This pinion drives the output gear of a micro servo, so it carries the hardest-worked teeth in the train. It runs free on a fixed 1.17 mm steel pin and turns as one with a wheel 1.3 mm thick that has a 2.6 mm centre hole. Measured from that wheel's underside, the output gear's face runs from 1.9 to 5.7 on a centre 5.85 mm away; it has 31 teeth of module 0.3, 20 degrees, shift -0.55. The ratio is 8:31. Another gear lies against the underside, and the case's ceiling is at 6.1. Stall puts 56 N mm through the pinion, friction aside, and 46 N on its teeth, for short spells. Grease is applied once. The yearly need is 20,000.

Tooth load decides the length: the teeth must cover the output gear's whole 3.8 mm face wherever axial play puts it. They are 4.7 mm long and overlap it by 0.6 below and 0.3 above. The pinion is 6.0 long in all, 0.1 short of the ceiling.

It is turned and hobbed in brass, which runs on the steel pin without a bush. A shift of +0.55 keeps eight teeth from being undercut and thickens them at the root, where 46 N bends them.

Over the lowest 1.3 mm the teeth are turned down to a 2.64 stub for a press fit in the wheel. The hob can then run straight through, which a wheel in one piece with the pinion would prevent. The 1.2 bore leaves 0.39 of wall at the roots and is reamed again after pressing.

The model, in FreeCAD:

```python
"""Third pinion."""

import math

import FreeCAD as App
import Part
from FreeCAD import Vector

MODULE = 0.3  # every gear in the train has this module, so that one hob cuts them all
TEETH, SHIFT, TIP, BACKLASH, ANGLE = 8, 0.55, 3.24, 0, 20
STUB_SEAT, STUB_PRESS, PIN_BORE = 2.6, 0.04, 1.2
FACE, LENGTH = 1.3, 6.0


def polar(r, angle):
    return Vector(r * math.cos(angle), r * math.sin(angle), 0)


def root_d():
    return MODULE * (TEETH - 2.5 + 2 * SHIFT)


def toothed():
    """Outline of an involute gear with a tooth on +x."""
    pressure = math.radians(ANGLE)
    base = MODULE * TEETH / 2 * math.cos(pressure)
    root, tip, pitch = root_d() / 2, TIP / 2, 2 * math.pi / TEETH
    foot = max(base, root)
    flank = [foot + (tip - foot) * share for share in (0, 0.1, 0.3, 0.6, 1)]

    def half(r):
        roll = math.acos(base / r)
        thick = math.pi / 2 + 2 * SHIFT * math.tan(pressure) - BACKLASH / MODULE
        return thick / TEETH + math.tan(pressure) - pressure - math.tan(roll) + roll

    def flank_edges(side):
        edges = []
        if foot > root:
            edges.append(Part.makeLine(polar(root, side * half(foot)), polar(foot, side * half(foot))))
        for radii in (flank[:3], flank[2:]):
            edges.append(Part.Arc(*[polar(r, side * half(r)) for r in radii]).toShape())
        return edges

    top = Part.Arc(polar(tip, -half(tip)), Vector(tip, 0, 0), polar(tip, half(tip))).toShape()
    gap = Part.Arc(polar(root, half(foot)), polar(root, pitch / 2), polar(root, pitch - half(foot))).toShape()
    tooth = flank_edges(-1) + [top] + flank_edges(1)[::-1] + [gap]
    edges = [edge.rotated(Vector(0, 0, 0), Vector(0, 0, 1), 360 * k / TEETH) for k in range(TEETH) for edge in tooth]
    return Part.Face(Part.Wire(edges))


pinion = toothed().extrude(Vector(0, 0, LENGTH))
seat = Part.makeCylinder(TIP, FACE).cut(Part.makeCylinder((STUB_SEAT + STUB_PRESS) / 2, FACE))
pinion = pinion.cut(seat)
pinion = pinion.cut(Part.makeCylinder(PIN_BORE / 2, LENGTH))

result = pinion
Part.show(result)
```
